A quadcopter carries its battery on a deck above the electronics, and this part is that deck. The pack measures up to 170 x 85 mm, weighs 3 kg and is strapped on by the pilot; it must rest on a flat face with nothing standing proud, also in a 2 g pull-up. Eight standoffs hold the deck from below by M3 x 8 screws, at (±18, ±35), (±19, -100) and (±13.5, 101) mm from the craft's centre, y aft. Two upright camera plates, 2 mm thick, locate in it by tabs 9 mm long at (±13, -91.5) that rise no more than 2.3 mm. Keep it light. Yearly need: 400.

At 2 g the pack presses with 59 N. Even if all of it fell on the 70 mm span between the middle standoffs, the moment would be 59 x 70 / 8 = 516 N mm. Across the weakest row of openings there, 34 mm of metal remains, which gives about 15 MPa in a 2.5 mm plate. So 7075-T6 of that thickness is ample, and openings can take out weight.

The plate is milled from sheet and painted. It is 50 mm wide amidships, about 215 mm long, and narrows to 36 mm behind the nose and 38 mm at the tail. The inner corners of the square-ended openings have a 1.2 mm radius, which a 2 mm cutter can reach.

All eight screw holes are countersunk to 6.72 mm, so the heads lie flush under the pack. The countersinks are 1.7 mm deep and leave 0.8 mm of straight hole. The slots for the tabs are 10.6 x 2.4 mm, and the tabs end below the upper face.

CAD program (CadQuery, mm):

```python
"""Top plate. The pilot's straps and grip pad hold a pack of up to 170 x 85 on it, which leaves 13 mm to the discs."""

import math

import cadquery as cq

TOP_T = 2.5
CHEEK_T = 2
M3_CLEAR = 3.4
MID_POST, NOSE_POST, TAIL_POST = (18, 35), (19, -100), (13.5, 101)
TOP_EDGE = [(0, -104, 25), (16, -107.5, 4), (23.5, -104, 3), (23.5, -96, 3), (17.8, -92, 3), (17.8, -62.5, 2), (25, -57, 3),
            (25, 12, 80), (22.5, 38, 80), (20.5, 71, 2), (18.5, 74, 2), (19, 108, 2)]
TOP_ARCHES = [(0, 87, 7, 13.5), (-7.8, 65.5, 7.5, 12), (7.8, 65.5, 7.5, 12), (-7.8, -27, 8, 12), (7.8, -27, 8, 12), (0, -44.5, 7, 15)]  # x, y, width, length
TOP_OVAL = (0, -4, 7, 15)
TOP_SLOTS = [(0, 44, 6, 16), (-7.4, 20.5, 3.5, 9), (7.4, 20.5, 3.5, 9), (-2.9, -76, 3.4, 20), (2.9, -76, 3.4, 20)]
OPENING_R = 1.2
COUNTERSINK_D = 6.72  # ISO 10642 M3: the heads lie flush, so that the battery rests on the whole deck
HOLDER_W = 24
TAB_Y = -91.5
TAB_L = 9
TAB_PLAY = 0.4
TAB_ROUND = 0.8
CHEEK_X = HOLDER_W / 2 + CHEEK_T / 2
ROTORS = [  # name, side, end, hand (1 is anticlockwise from above), blade angle
    ("front left", 1, -1, -1, 75), ("front right", -1, -1, 1, 101), ("rear right", -1, 1, -1, 18), ("rear left", 1, 1, 1, 38)]
QUADRANTS = [(side, end) for _, side, end, _, _ in ROTORS]


def four(x, y):
    return [(side * x, end * y) for side, end in QUADRANTS]


def pair(x, y):
    return [(x, y), (-x, y)]


def mirrored(half):
    """A whole outline from its half on the +x side."""
    return half + [(-x, y, r) for x, y, r in reversed(half) if x]


def outline(corners):
    """A closed outline inside corners given as x, y, radius."""
    points = [cq.Vector(x, y, 0) for x, y, _ in corners]
    path = cq.Workplane("XY")
    for i, (_, _, radius) in enumerate(corners):
        corner = points[i]
        back = (points[i - 1] - corner).normalized()
        ahead = (points[(i + 1) % len(points)] - corner).normalized()
        half_angle = back.getAngle(ahead) / 2
        setback = radius / math.tan(half_angle)
        start, end = corner + back * setback, corner + ahead * setback
        middle = corner + (back + ahead).normalized() * (radius / math.sin(half_angle) - radius)
        path = path.lineTo(start.x, start.y) if i else path.moveTo(start.x, start.y)
        path = path.threePointArc((middle.x, middle.y), (end.x, end.y))
    return path.close()


END_POSTS = pair(*NOSE_POST) + pair(*TAIL_POST)
TOP_HOLES = four(*MID_POST) + END_POSTS
TAB_SLOT = (TAB_L + 2 * TAB_ROUND, CHEEK_T + TAB_PLAY)  # the tab's corners stand just clear of the round ends

plate = outline(mirrored(TOP_EDGE)).extrude(TOP_T)
plate = plate.cut(cq.Workplane("XY").pushPoints(pair(CHEEK_X, TAB_Y)).slot2D(*TAB_SLOT, 90).extrude(TOP_T))

for x, y, width, length in TOP_ARCHES:  # round toward the tail, square toward the nose
    left, right = x - width / 2, x + width / 2
    low, high = y - length / 2, y + (length - width) / 2
    arch = (
        cq.Workplane("XY")
        .moveTo(left + OPENING_R, low)
        .lineTo(right - OPENING_R, low)
        .tangentArcPoint((right, low + OPENING_R), relative=False)
        .lineTo(right, high)
        .threePointArc((x, y + length / 2), (left, high))
        .lineTo(left, low + OPENING_R)
        .tangentArcPoint((left + OPENING_R, low), relative=False)
        .close()
        .extrude(TOP_T)
    )
    plate = plate.cut(arch)

x, y, width, length = TOP_OVAL
plate = plate.cut(cq.Workplane("XY").center(x, y).slot2D(length, width, 90).extrude(TOP_T))

for x, y, width, length in TOP_SLOTS:
    plate = plate.cut(cq.Workplane("XY").center(x, y).rect(width, length).extrude(TOP_T).edges("|Z").fillet(OPENING_R))

result = (
    plate.faces(">Z")
    .workplane(origin=(0, 0, TOP_T))
    .pushPoints(TOP_HOLES)
    .cskHole(M3_CLEAR, COUNTERSINK_D, 90)
)
```
